Two gears of a servo turn on this fixed pin in grease, between a bush in the deck and one in the cover. Both bushes and both gears have 2.5 mm bores; from the underside of the deck's bush, that bush ends at 2.3 mm, the gears run from 2.5 to 17.6 mm, and the cover's bush, closed at its far end, reaches from 17.8 to 20.1 mm. The pin must hold firmly in the deck, while the cover is lowered over it by hand and comes off again for repairs; at stall the gears push sideways with about 285 N, centred at 12.1 mm, and 15,000 pins are made a year.

Taken as a point load between the bushes' inner ends, 15.5 mm apart, 285 N bends the pin with 285 × 9.8 × 5.7 / 15.5 = 1,030 N mm. On a diameter of 2.49 mm that is about 680 MPa. Soft steel would stay bent, so the pin is 100Cr6, hardened. The hardness also suits the gears that turn on it.

It is headed from wire, hardened and ground. The shaft is ground to 2.49 mm, which leaves 0.01 mm for grease in the gears and lets the cover's bush slip on and off. The lowest 2.2 mm is 2.52 mm across and is pressed into the deck's bush.

At 19.7 mm long, the tip goes 1.9 mm into the upper bush and stays 0.4 mm short of its closed end, so the pin never holds the cover up. Both ends have 0.3 mm chamfers.

The model, in FreeCAD:

```python
"""Middle pin. Its foot is pressed into the deck's bush, and the cover's bush slips over its tip"""

import FreeCAD as App
import Part
from FreeCAD import Vector

LEAD = 0.3  # lead-in chamfers
PIN_BORE = 2.5
PIN_D = PIN_BORE - 0.01  # ground, and runs in grease
PIN_FOOT_D, PIN_FOOT_L = PIN_BORE + 0.02, 2.2  # the middle pin is pressed into the deck's bush
MIDDLE_PIN_L = 19.7


def highest(edges):
    top = max(e.CenterOfMass.z for e in edges)
    return [e for e in edges if abs(e.CenterOfMass.z - top) < 1e-4]


def lowest(edges):
    bottom = min(e.CenterOfMass.z for e in edges)
    return [e for e in edges if abs(e.CenterOfMass.z - bottom) < 1e-4]


foot = Part.makeCylinder(PIN_FOOT_D / 2, PIN_FOOT_L)
shank = Part.makeCylinder(PIN_D / 2, MIDDLE_PIN_L - PIN_FOOT_L, Vector(0, 0, PIN_FOOT_L))
pin = foot.fuse(shank).removeSplitter()
pin = pin.makeChamfer(LEAD, lowest(pin.Edges) + highest(pin.Edges))

result = pin
Part.show(result)
```
